On a walking toy, the leg's motion also swings the arm. The rocker is the piece between them. Heights are from the shoulder's axis; "out" is from the robot's middle.
- It turns on a fixed plastic post, 4.3 mm across at 18.5 out, with 1 degree of draft.
- The leg's link ends at 18.4 out. A 3 mm pin stands on it and reaches to 21.3 out. Once a turn the pin travels between 15 and 20 mm below the axis, and 4.5 mm to the front and rear.
- The arm's shell starts at 21.6 out. Its socket is 6.45 mm wide and 3 mm deep, with three ribs on a circle of 6.31 mm. A child turns the shell there by hand; otherwise it must follow the rocker.
- The arm weighs about 8 g, with its mass at most 30 mm from the axis.
- 200,000 a year, about 30 swings a minute, no lubricant.

The pin moves up and down as well as to and fro, so a plain hole would lock. I give the rocker a fork, open at the bottom. The slot is 3.25 mm wide and starts 9.5 mm below the axis, well above the pin. The prongs end at 22.5 mm, 1 mm beyond the pin's lowest edge. The arm then swings about 14 degrees each way.

The arm asks for 0.008 x 9.81 x 30 = 2.4 mN m, or 0.16 N at the pin. A child's hand asks for more: the ribs slip at about 17 N, 3.2 mm from the axis, which is 54 mN m, or 2.7 N with the pin at 20 mm. At the top of the slot a prong is 4.6 mm wide, and 2.7 x 10.5 = 28 N mm bends it there with about 3 MPa. ABS bears some 40, so a plate 2.8 mm thick in moulded ABS is ample. It leaves 0.1 mm to the link.

A hollow hub, 6.4 mm across, stands on the plate and fills the shell's socket. The ribs there hold the arm but give way to a hand. The bore is 0.15 mm over the post and tapers with it, so that the arm doesn't wobble. The gate is on a spur at the rear, behind the shell.

CAD program (build123d, mm):

```python
"""Left rocker."""

from functools import cache
from math import atan2, cos, radians, tan
from build123d import *

DRAFT = 1
PLAY = 0.25  # on the diameter of a running fit
WALK_PLAY, SIDE_PLAY = 0.15, 0.1  # closer fits: on the diameter of the bore over the post, and between the plate and the link
LEAD = 0.3  # lead-in chamfer
POST_D = 4.3
CRANK_PIN = 3
LINK_X = (16.1, 18.4)
ROCKER_X = (LINK_X[1] + SIDE_PLAY, 21.3)
ROCKER = [(-7.5, 7.3, 7), (-7.3, -5, 12), (-4.2, -22.5, 1), (4.2, -22.5, 1), (7, -5, 3), (9.5, -1, 1), (13.5, -3, 1), (16.3, 0.8, 1), (16, 6.3, 1.5), (7, 5.8, 2), (4.5, 7.3, 5)]
ROCKER_SLOT_Z = -11.5
ROCKER_HUB, HUB_SEAT = 6.4, 2.9  # the shoulder shell is set by hand on this hub
SHELL_X = (21.6, 24)
CUT = Mode.SUBTRACT


def spot(axis, level, a, b):
    """The point (a, b) of a sketch that lies square to axis, at level."""
    return Vector(*{"x": (level, a, b), "y": (a, level, b), "z": (a, b, level)}[axis])


def sketch(axis, level, corners, inset=0):
    """An outline with rounded corners, drawn in by inset."""
    points = [Vector(*c[:2]) for c in corners]
    after = points[1:] + points[:1]
    hand = 1 if sum(p.cross(q).Z for p, q in zip(points, after)) > 0 else -1
    ways = [(q - p).normalized() for p, q in zip(points, after)]
    bends = []
    for corner, point, come, go in zip(corners, points, ways[-1:] + ways, ways):
        turn = atan2(come.cross(go).Z, come.dot(go))
        point += Vector(0, 0, hand).cross(come + go) * (inset / (1 + cos(turn)))
        if len(corner) == 2:
            bends.append([point])
            continue
        r = max(corner[2] - (inset if turn * hand > 0 else -inset), 0.2)
        leg, sag = r * tan(abs(turn) / 2), r / cos(turn / 2) - r
        bends.append([point - come * leg, point + (go - come).normalized() * sag, point + go * leg])
    bends = [[spot(axis, level, p.X, p.Y) for p in bend] for bend in bends]
    edges = []
    for bend, following in zip(bends, bends[1:] + bends[:1]):
        edges += [Edge.make_three_point_arc(*bend)] if len(bend) == 3 else []
        edges.append(Edge.make_line(bend[-1], following[0]))
    return Face(Wire(edges))


def oblong(at, width, height, r=0, slant=0):
    """A rectangle about a point, turned by slant."""
    ends = [Vector(i * width / 2, j * height / 2).rotate(Axis.Z, slant) for i, j in ((-1, -1), (1, -1), (1, 1), (-1, 1))]
    return [(at[0] + p.X, at[1] + p.Y, *([r] if r else [])) for p in ends]


def slot(at, length, width, slant=0):
    return oblong(at, length, width, 0.46 * width, slant)


def blend(axis, sections, mode=Mode.ADD):
    """A loft through sections (level, outline) or (level, outline, inset)."""
    loft([sketch(axis, *section) for section in sections], ruled=True, mode=mode)


def pad(axis, corners, start, end, edge=0, inset=0, draft=DRAFT, mode=Mode.ADD):
    """An extrusion that narrows by its draft from start to end, where its edge may be rounded."""
    far = inset + abs(end - start) * tan(radians(draft))
    with BuildPart(mode=Mode.PRIVATE) as feature:
        blend(axis, [(start, corners, inset), (end, corners, far)])
        if edge:
            fillet(feature.faces().sort_by(Axis((0, 0, 0), spot(axis, end - start, 0, 0)))[-1].edges(), edge)
    add(feature.part, mode=mode)


def pocket(axis, corners, start, end, edge=0, inset=0, draft=DRAFT):
    pad(axis, corners, start, end, edge, inset, draft, CUT)


def spun(axis, at, corners, mode=Mode.ADD):
    """A revolve of corners (radius, level) about a line along axis, at one place or at each of a list."""
    along, outward = spot(axis, 1, 0, 0), spot(axis, 0, 0, -1)
    with BuildPart(mode=Mode.PRIVATE) as feature:
        revolve(Plane((0, 0, 0), outward, outward.cross(along)) * sketch("z", 0, corners), Axis((0, 0, 0), along))
    add([Pos(spot(axis, 0, *place)) * feature.part for place in (at if isinstance(at, list) else [at])], mode=mode)


def boss(axis, at, d, start, end, edge=0, mode=Mode.ADD):
    """A round boss with draft."""
    tip = (d / 2 - abs(end - start) * tan(radians(DRAFT)), end, *([edge] if edge else []))
    spun(axis, at, [(0, start), (d / 2, start), tip, (0, end)], mode)


def peg(axis, at, d, start, end, draft=0):
    """A pin with a lead-in at its end; only long ones have draft."""
    back = end - (LEAD if end > start else -LEAD)
    r = d / 2 - abs(back - start) * tan(radians(draft))
    spun(axis, at, [(0, start), (d / 2, start), (r, back), (r - LEAD, end), (0, end)])


@cache
def make_left_rocker():
    """Swings on the shoulder post, led by the link's pin in its fork; its hub carries the arm."""
    inner, outer = ROCKER_X
    base = SHELL_X[0]
    with BuildPart() as part:
        pad("x", ROCKER, inner, outer, 0.4)
        pocket("x", slot((0, ROCKER_SLOT_Z - 8), 20, CRANK_PIN + PLAY, 90), inner - 0.1, outer + 0.1, draft=0)
        boss("x", (0, 0), ROCKER_HUB + 2.4, inner + 1, base)
        peg("x", (0, 0), ROCKER_HUB, outer, base + HUB_SEAT)
        boss("x", (0, 0), POST_D + WALK_PLAY, inner, base + HUB_SEAT, mode=CUT)
    return part.part


result = make_left_rocker()
```
